- Encloses the computer on a walking robot's front deck. Datum: under the trunk's centre, 66 below the deck's top; x right, y forward, z up.
- Deck top at z 66; M3 screws through it into the chassis at (±22,40.5) and (±14,96). Its windows at (±34,72), 14 wide and 20 long, open into the chassis: the left one to a bay with the computer's converter, whose lead comes up through it, the right one mostly to the chute for the battery's plug.
- Computer underside at z 74; two of its screws at (±24.5,81.5). Its ports reach rearward into a shell that ends at y 34, through an opening x ±29; its audio jack, 6 thick, stands out to x -30.5 at y 31.
- Flat lid on z 110.4: M3 at (±33,41) and (±32,85).
- 25 x 25 x 10 fan in the left wall at y 52.5, holes 20 apart; 6.5 W to remove.
- Front leg axes at (±60,120). Each leg's two leads enter at (±34,94), 36.8 inboard of its axis along a 45° line, at z 78, with plugs 8.6 wide, and get tugged.
- The camera head's cables, up to 5.5 thick, leave forward above z 96.
- Dry, dusty tunnels. Ten a year.

This is a box with many openings and no heavy load, wanted ten times a year, so it is printed in PETG on its floor, with 2.4 mm walls.

The side and front walls lean inward above z 92, steeply enough to print without supports. The lid's inserts sit in corbels that grow out of the walls at 45° or steeper, for the same reason. The rear is open over the computer's ports.

The fan stands against a 1 mm pad in the left wall, behind five slots 2.6 mm wide. Air leaves by the cable port in the front, 38 mm wide with its sill at z 96, and down through two openings of 14 x 20 mm in the floor. A bracket at that sill takes a cable tie, so a pull on the camera cables stops there.

Through open slots the fan would blow the tunnels' dust onto the computer. A frame outside, 28 x 26 mm within and 4 mm deep, therefore surrounds the slots and screw heads. A piece of fan-filter foam, 30 x 28 x 5 mm with 45 pores per inch, is pressed into it, held by its own squeeze, and pulled out and washed when it greys. A mesh disc in the pad's bore would be shut in behind the fan. The frame's top bar is printed as a bridge of 28 mm; the foam takes up its slight sag. Part of the fine dust still passes and has to be blown off the computer now and then. Even 1 m³/h of air carries off the 6.5 W with a rise of 19 K.

The leg leads pass 11 mm holes in the slanted corner walls, wide enough for a plug. A small saddle outside each hole takes a tie, which keeps tugs off the boards.

The part in build123d (millimetres):

```python
"""Front housing."""

import math
from build123d import *

HIP_X, HIP_Y, MID_HIP_X, HIP_Z = 60, 120, 100, 48
LEGS = {"right front": (HIP_X, HIP_Y, 45, 1, -34, 0), "right middle": (MID_HIP_X, 0, 0, 1, -40, -3), "right rear": (HIP_X, -HIP_Y, -45, 1, -2, 3),
        "left front": (-HIP_X, HIP_Y, 135, -1, 63, -2), "left middle": (-MID_HIP_X, 0, 180, -1, 15, 0), "left rear": (-HIP_X, -HIP_Y, 225, -1, -65, -2)}
M2_5_HOLE = 2.9
M3_HOLE = 3.4
M3_INSERT = (4, 4)
PILOT_SMALL = 1.8
FLANGE_Z = 16
HOOD_BACK = -36.8
CHASSIS_TOP = HIP_Z + FLANGE_Z
DECK_T = 2
DECK_TOP = CHASSIS_TOP + DECK_T
WALL = 2.4
POST_D = 8
HOUSING_POSTS = [(22, 40.5), (14, 96)]
DECK_WINDOWS = [(0, -52, 54, 76), (0, 6, 84, 26), (0, 66, 30, 48), (34, 72, 14, 20), (-34, 72, 14, 20)]  # x, y, width, length
SHELL_FRONT = 34
SHELL_HALF = 48
FLOOR_Z = DECK_TOP + 2
DUCT_HALF, DUCT_Z = 29, (71, 108)  # opening between shell and front housing
LEAD_HOLE, LEAD_Z = 11, 78  # a servo plug passes it
SADDLE, SADDLE_W = [(-38.5, DECK_TOP), (-34.5, DECK_TOP), (-29.5, 71), (-29.5, 75.7), (-38.5, 75.7)], 5
SADDLE_SLOT = (-33.8, 71.9, 3.5, 2.6)
BOARD_T = 1.6
HOUSING_REAR = 34.3
HOUSING_TOP = 110.4
HOUSING_BREAK = 92
HOUSING_PLAN = [(SHELL_HALF, HOUSING_REAR), (SHELL_HALF, 79.5), (20, 107.5)]
HOUSING_FACETS = [((SHELL_HALF, 0, HOUSING_BREAK), 66, 0), ((0, 107.5, HOUSING_BREAK), 58, 90)]
LID_PLAN = [(39.8, HOUSING_REAR), (39.8, 87.7), (31.5, 96)]
LID_SCREWS, LID_CORBEL_H = [(33, 41), (32, 85)], 9
HOUSING_RIM, PORT_SILL_Y, CABLE_PORT = 2, 103, (38, 96)  # the port's width and sill
ANCHOR_W, ANCHOR_REAR, ANCHOR_SLOT = 16, 95, (99, 91.5, 4, 2)  # a tie holds the head's cables on it; its slot: y, z, width, height
COMPUTER_Y = 42.5
COMPUTER_Z = 74
COMPUTER_W = 56
COMPUTER_HOLES = [(x, y) for x in (-24.5, 24.5) for y in (39, -19)]  # 49 x 58
JACK_D = 6
JACK_OUT = 2.5
JACK_PLAY, COMPUTER_LIFT = 1, 1  # both walls of the duct are notched for the jack; the board slides in so far above its posts
FAN_S = 25
FAN_T = 10
FAN_PITCH = 20
FAN_BORE = 22.6
FAN_Y, FAN_PAD, GRILLE = 52.5, 1, (2.6, 4, 5)  # the grille's slots: width, pitch, number
FAN_WALL = FAN_T + FAN_PAD + WALL  # from its outlet face to the housing's outside
FILTER_FRAME, FILTER_RIM = (28, 26, 4), 2  # width and height within, depth; filter foam 30 x 28 x 5 is pressed in from outside
FAN = Plane((FAN_WALL - SHELL_HALF, FAN_Y, FLOOR_Z + FAN_S / 2 + 0.1), x_dir=(0, 1, 0), z_dir=(-1, 0, 0))  # its leads leave upward
FAN_SCREWS, FAN_SPOT = [(x, -FAN_PITCH / 2) for x in (-FAN_PITCH / 2, FAN_PITCH / 2)], (5.6, 0.6)  # the upper two, where a socket reaches their nuts; the spot face under their heads
BASE = (Align.CENTER, Align.CENTER, Align.MIN)
TOP = (Align.CENTER, Align.CENTER, Align.MAX)


def mirrored(half):
    """Points on the right, then their twins on the left."""
    return [*half, *[(-x, y) for x, y in reversed(half)]]


def heading(angle):
    return Vector(math.cos(math.radians(angle)), math.sin(math.radians(angle)), 0)


def hip_place(leg):
    x, y, angle = LEGS[leg][:3]
    return Pos(x, y, 0) * Rot(0, 0, angle)


def rear_view(y):
    """A plane at y on which x and z read as they are; its normal points rearward."""
    return Plane.XZ.offset(-y)


def plan_sketch(half, inset=0):
    with BuildSketch() as plan:
        Polygon(*mirrored(half), align=None)
        if inset:
            offset(amount=-inset, kind=Kind.INTERSECTION)
    return plan.sketch


def prism(half, z0, z1, inset=0, facets=()):
    """The plan from z0 to z1, less its facets on both sides, all moved in by inset."""
    with BuildPart() as body:
        extrude(Pos(0, 0, z0) * plan_sketch(half, inset), amount=z1 - z0, dir=(0, 0, 1))
        for (x, y, z), slope, angle in facets:
            for side in (1,) if abs(angle) == 90 else (1, -1):
                normal = heading(90 - side * (90 - angle)) * math.sin(math.radians(slope)) + Vector(0, 0, math.cos(math.radians(slope)))
                split(bisect_by=Plane((side * x, y, z), z_dir=normal).offset(-inset), keep=Keep.BOTTOM)
    return body.part


def lead_holes(legs):
    with BuildPart() as holes:
        with Locations(*[hip_place(leg) * Pos(HOOD_BACK, 0, LEAD_Z) for leg in legs]):
            Cylinder(LEAD_HOLE / 2, 3 * WALL, rotation=(0, 90, 0))
    return holes.part


def saddles(legs):
    with BuildPart() as saddle:
        with BuildSketch(Plane.XZ):
            Polygon(*SADDLE, align=None)
            with Locations(SADDLE_SLOT[:2]):
                Rectangle(*SADDLE_SLOT[2:], mode=Mode.SUBTRACT)
        extrude(amount=SADDLE_W / 2, both=True)
        fillet(saddle.faces().sort_by(Axis.Z)[-1].edges().sort_by(Axis.X)[-1], 1.5)
    return [hip_place(leg) * saddle.part for leg in legs]


def jack_room():
    """The notch in the duct's left side for the computer's audio jack; its roof slopes, so that it prints."""
    side, top = -COMPUTER_W / 2 - JACK_OUT - JACK_PLAY, COMPUTER_Z + BOARD_T + JACK_D + COMPUTER_LIFT
    with BuildPart() as room:
        with BuildSketch(rear_view(SHELL_FRONT - WALL)):
            Polygon((side, DUCT_Z[0]), (-DUCT_HALF, DUCT_Z[0]), (-DUCT_HALF, top - DUCT_HALF - side), (side, top), align=None)
        extrude(amount=SHELL_FRONT - HOUSING_REAR - 2 * WALL)
    return room.part


def board_posts(spots):
    """Posts up to each (x, y, z), and their pilot holes."""
    with BuildPart() as posts:
        for x, y, z in spots:
            with Locations((x, y, FLOOR_Z)):
                Cylinder(3, z - FLOOR_Z, align=BASE)
    with BuildPart() as pilots:
        with Locations(*spots):
            Cylinder(PILOT_SMALL / 2, 6, align=TOP)
    return posts.part, pilots.part


(rear_x, rear_y), (front_x, front_y) = LID_SCREWS
posts, pilots = board_posts([(x, COMPUTER_Y + y, COMPUTER_Z) for x, y in COMPUTER_HOLES if y > 0])
wall, sill, legs = HOUSING_PLAN[-1][1] - WALL / 2, CABLE_PORT[1], [leg for leg in LEGS if "front" in leg]
with BuildPart() as housing:
    add(prism(HOUSING_PLAN, DECK_TOP, HOUSING_TOP, 0, HOUSING_FACETS))
    add(prism(HOUSING_PLAN, FLOOR_Z, HOUSING_TOP + 1, WALL, HOUSING_FACETS), mode=Mode.SUBTRACT)
    with BuildSketch(Plane.XY.offset(HOUSING_BREAK)):  # blunts the inner edges of the slanted walls, at the top and at the port
        with Locations((0, HOUSING_REAR)):
            Rectangle(2 * (LID_PLAN[0][0] - HOUSING_RIM), LID_PLAN[-1][1] - HOUSING_RIM - HOUSING_REAR, align=(Align.CENTER, Align.MIN))
            Rectangle(CABLE_PORT[0], PORT_SILL_Y - HOUSING_REAR, align=(Align.CENTER, Align.MIN))
        add(plan_sketch(HOUSING_PLAN, WALL), mode=Mode.INTERSECT)
    extrude(amount=HOUSING_TOP, mode=Mode.SUBTRACT)
    for side in (1, -1):
        with BuildSketch(Plane.YZ.offset(side * (rear_x + 1))):  # corbel on the rear wall
            root, tip, chin = HOUSING_REAR + WALL / 2, rear_y + POST_D / 2, HOUSING_TOP - LID_CORBEL_H
            Polygon((root, HOUSING_TOP), (root, chin - tip + root), (tip, chin), (tip, HOUSING_TOP), align=None)
        extrude(amount=POST_D / 2 + 1, both=True)
        with BuildSketch(Plane((side * front_x, front_y, 0), x_dir=heading(90 - side * 45), z_dir=heading(-side * 45))):  # corbel on the slanted wall
            Polygon((-4, HOUSING_TOP), (-4, HOUSING_TOP - 8), (6, HOUSING_TOP - 20), (6, HOUSING_TOP), align=None)
        extrude(amount=POST_D / 2, both=True)
    with Locations(*[(x, y, HOUSING_TOP) for x, y in mirrored(LID_SCREWS)]):
        Hole(M3_INSERT[0] / 2, M3_INSERT[1] + 3)
    add(posts)
    add(pilots, mode=Mode.SUBTRACT)
    with BuildSketch(Plane.YZ):
        Polygon((wall, sill - 19), (wall, HOUSING_BREAK), (wall - 2.5, sill), (ANCHOR_REAR, sill), (ANCHOR_REAR, sill - 7), align=None)
        with Locations(ANCHOR_SLOT[:2]):
            Rectangle(*ANCHOR_SLOT[2:], mode=Mode.SUBTRACT)
    extrude(amount=ANCHOR_W / 2, both=True)
    with Locations(*[(x, y, FLOOR_Z) for x, y in mirrored(HOUSING_POSTS)]):
        Hole(M3_HOLE / 2, 3)
    for x, y, width, length in DECK_WINDOWS[3:]:  # air goes down to the bay below, and the converter's lead comes up
        with Locations((x, y, DECK_TOP)):
            Box(width, length, FLOOR_Z - DECK_TOP, align=BASE, mode=Mode.SUBTRACT)
    with Locations((0, HOUSING_REAR, DUCT_Z[0])):
        Box(2 * DUCT_HALF, 2 * WALL, HOUSING_TOP, align=BASE, mode=Mode.SUBTRACT)
    add(jack_room(), mode=Mode.SUBTRACT)
    with Locations((0, HOUSING_PLAN[-1][1] - 7, CABLE_PORT[1])):
        Box(CABLE_PORT[0], 16, HOUSING_TOP, align=BASE, mode=Mode.SUBTRACT)
    add(lead_holes(legs), mode=Mode.SUBTRACT)
    add(saddles(legs))
    with BuildSketch(FAN.offset(FAN_T)):  # the fan's seat
        Rectangle(FAN_S, FAN_S + 0.4)
        Circle(FAN_BORE / 2, mode=Mode.SUBTRACT)
    extrude(amount=FAN_PAD + WALL / 2)
    with BuildSketch(FAN.offset(FAN_T)):
        with GridLocations(GRILLE[1], 0, GRILLE[2], 1):
            Rectangle(GRILLE[0], FAN_S)
        Circle(FAN_BORE / 2 - 0.8, mode=Mode.INTERSECT)
        with Locations(*FAN_SCREWS):
            Circle(M2_5_HOLE / 2)
    extrude(amount=FAN_PAD + WALL, mode=Mode.SUBTRACT)
    with Locations(FAN.offset(FAN_WALL)), Locations(*FAN_SCREWS):
        Cylinder(FAN_SPOT[0] / 2, FAN_SPOT[1], align=TOP, mode=Mode.SUBTRACT)
    with BuildSketch(Plane.YZ.offset(-SHELL_HALF - FILTER_FRAME[2])):  # the filter's frame, round the slots and screw heads
        with Locations((FAN_Y, DECK_TOP)):
            Rectangle(FILTER_FRAME[0] + 2 * FILTER_RIM, FILTER_FRAME[1] + 2 * FILTER_RIM, align=(Align.CENTER, Align.MIN))
        with Locations((FAN_Y, DECK_TOP + FILTER_RIM)):
            Rectangle(*FILTER_FRAME[:2], align=(Align.CENTER, Align.MIN), mode=Mode.SUBTRACT)
    extrude(amount=FILTER_FRAME[2] + 2)  # so far into the wall that its top meets the slant

result = housing.part
```
